This nut clamps a bronze worm wheel and a bearing's inner ring on a dividing head's spindle. It is fitted on the bench, before the spindle goes into its housing.

Lengths are measured back from the wheel's rear face.

- The spindle has an M30 × 1.5 thread from 2 to 11 mm. Ahead of it is a 27.5 mm relief.
- The wheel's rear face is flat, from 32 mm diameter outward.
- A worm of 22 mm outside diameter crosses 35 mm from the spindle's axis, with its own axis 6 mm ahead of the wheel's rear face. The nut must clear it.
- The housing is 67 mm across, with its floor at 16 mm.
- The worm pushes the wheel along the spindle with up to 800 × tan 9.3° = 131 N, either way.
- Tightening torque is 40 N m, with a common hand tool.
- Once inside it cannot be reached, so it must not slacken.
- Oil mist and grease; 2,000 a year.

The nut cannot be reached after assembly, so it needs a high clamping force and a lasting lock. At 40 N m and a torque factor of 0.2 it presses with 40/(0.2 × 0.030) = 6.7 kN, far above the worm's 131 N. Thread-locking compound then secures it, with no tab washer or slot in the spindle.

It is turned from 45 mm free-cutting steel bar, at the bar's own diameter, and blackened. At that size its front corner clears the worm by 2.9 mm. Its face covers the wheel from 32 to 45 mm diameter, so the bronze carries only 6,700/786 = 8.5 MPa.

The nut is 10 mm long. The first 2 mm lies over the relief, and the other 8 mm engages a little over five threads. It ends 6 mm short of the housing's floor.

Four half-round notches, 6 mm wide and 5 mm long, are cut into the rim from the rear for a hook spanner. A 6 mm end mill plunges them, since a twist drill centred on the rim would run off. The front half of the rim stays whole.

The part in CadQuery (millimetres):

```python
"""Wheel nut."""

import cadquery as cq

NUT_THREAD, NUT_D, NUT_L = 30, 45, 10
NUT_NOTCHES = 4, 6, 5  # count, diameter, depth

nut = (
    cq.Workplane("XY")
    .circle(NUT_D / 2)
    .circle(NUT_THREAD / 2)
    .extrude(NUT_L)
    .faces(">Z")
    .edges(cq.selectors.RadiusNthSelector(-1))
    .chamfer(1)
)

# for a hook spanner
count, notch_d, depth = NUT_NOTCHES
notches = (
    cq.Workplane("XY", origin=(0, 0, NUT_L - depth))
    .polarArray(NUT_D / 2, 0, 360, count)
    .circle(notch_d / 2)
    .extrude(depth + 0.5)
)

result = nut.cut(notches)
```
